A prosthetic thumb has a metal drive case at its hinge and a printed plastic body. The plastic can't be screwed to the case strongly enough, so a metal part must carry the load from one to the other.

From the hinge's axis, x to the thumb's tip, z toward the thumb's back:
- The case has a flat foot at z -0.5, x 8.6 to 16.5, 12.4 mm wide, with M2 threads at x 12.2, y ±3.
- A 10 mm motor lies along x at z 11 and ends at x 49.2. A ribbon cable, 0.6 mm thick, must pass beneath it.
- Along its middle, the thumb's skin is at z -4.2 as far as x 27, then rises to -0.6 at x 45. It is rounded: at y ±6 it lies at z -3.6 at x 14, and at -3.4 at x 20.
- The body slides on from the tip's end and is bonded.
- The thumb's pad is 79 mm out. An overload frees the hinge at 5.9 N m.
- Keep it light. 150 a year.

When the hinge lets go, the force on the pad is 5.9 / 0.079 = 75 N. Just ahead of the case's foot that bends this part with about 4.6 N m, and there is little height for it between the case and the skin.

The foot is 12 mm wide and 3.5 mm thick. With square edges its bending stress would be 4,600 / (12 x 3.5² / 6) = 190 MPa, and with the bevels described next it is about 210, well under the 500 or so of 7075 aluminium. The thickness also takes countersunk M2 heads.

The foot's two long lower edges have a bevel 1.7 mm wide and 0.7 mm high, because the skin is rounded. Left square, they would lie at z -4 and y ±6, where the skin is at -3.6 to -3.4, so a sharp metal edge would stand up to 0.6 mm proud on the thumb's gripping side. The bevels end at z -3.3, just under the skin. They cut into the rims of the countersinks, which therefore go 0.4 mm deeper than flush to keep the screw heads below them.

Past the case there is more room, so a ramp lifts the top to z 4.2. That leaves 1.8 mm under the motor for the ribbon. From x 20 to 42 the part is a bar 7 mm wide, and its underside slopes up until it is 2.4 mm thick at the end. The taper follows the falling load and lets the body slide on over it.

It is milled: the side view in one profile, then the bar narrowed from both sides and the foot's lower edges bevelled.

The model, in FreeCAD:

```python
"""Thumb bone."""

import math
import FreeCAD as App
import Part
from FreeCAD import Vector

HOUSING_FOOT = -0.5
FOOT_SCREWS = [(-12.2, -3), (-12.2, 3)]
SEAT_THICK = 3.5
SEAT_FRONT = -8.8
CLEAR = {2: 2.4, 2.5: 2.9, 3: 3.1}
HEAD_SUNK = 0.4  # the screw heads lie so far inside the foot's underside, below its bevels
SINK_D = 4.5 + 2 * HEAD_SUNK  # 4.5 for ISO 10642 M2


def outline(points):
    """A polygon on the XZ plane. A third number rounds that corner."""
    corners = [Vector(p[0], 0, p[1]) for p in points]
    bends = []
    for i, p in enumerate(points):
        c = corners[i]
        if len(p) < 3:
            bends.append((c, None, c))
            continue
        r = p[2]
        a = (corners[i - 1] - c).normalize()
        b = (corners[(i + 1) % len(corners)] - c).normalize()
        angle = a.getAngle(b) / 2
        reach = r / math.tan(angle)
        middle = (a + b).normalize() * (r / math.sin(angle) - r)
        bends.append((c + a * reach, c + middle, c + b * reach))
    edges = []
    for i, (start, middle, end) in enumerate(bends):
        if middle is not None:
            edges.append(Part.Arc(start, middle, end).toShape())
        edges.append(Part.LineSegment(end, bends[(i + 1) % len(bends)][0]).toShape())
    return Part.Face(Part.Wire(edges))


def sunk(at, deep):
    """A countersunk hole for M2, upwards from the point."""
    r = CLEAR[2] / 2
    sink = SINK_D / 2 - r
    head = Part.makeCone(SINK_D / 2, r, sink, at)
    return head.fuse(Part.makeCylinder(r, deep - sink, at + Vector(0, 0, sink)))


BONE_UNDER, BONE_TOP, BONE_FOOT, BONE_HALF, BONE_END = HOUSING_FOOT - SEAT_THICK, 4.2, (-SEAT_FRONT, 20, 6), 3.5, 42  # foot: from, to, half width
BONE_RAMP, BONE_TIP = (17.8, 24), 1.8  # the ramp ahead of the case's foot: from, to; and the underside at the far end
BONE_BEVEL = (1.7, 0.7)  # keeps the foot's lower edges inside the rounded skin: wide, high

rear, foot, half = BONE_FOOT
wide, high = BONE_BEVEL
side = [(rear, BONE_UNDER), (foot, BONE_UNDER), (BONE_END, BONE_TIP, 1), (BONE_END, BONE_TOP, 1), (BONE_RAMP[1], BONE_TOP, 4), (BONE_RAMP[0], HOUSING_FOOT, 3.2), (rear, HOUSING_FOOT)]
bone = outline(side).translated(Vector(0, -half, 0)).extrude(Vector(0, 2 * half, 0))
for s in (-1, 1):
    y = BONE_HALF if s > 0 else -BONE_HALF - half
    bone = bone.cut(Part.makeBox(BONE_END + 1 - foot, half, 12, Vector(foot, y, -6)))
    corner = [Vector(0, s * half, BONE_UNDER), Vector(0, s * half, BONE_UNDER + high), Vector(0, s * (half - wide), BONE_UNDER)]
    bevel = Part.Face(Part.makePolygon(corner + corner[:1]))
    bone = bone.cut(bevel.extrude(Vector(foot + 1, 0, 0)))  # the bevel
for x, y in FOOT_SCREWS:
    bone = bone.cut(sunk(Vector(-x, y, BONE_UNDER), SEAT_THICK))

result = bone.removeSplitter()
Part.show(result)
```
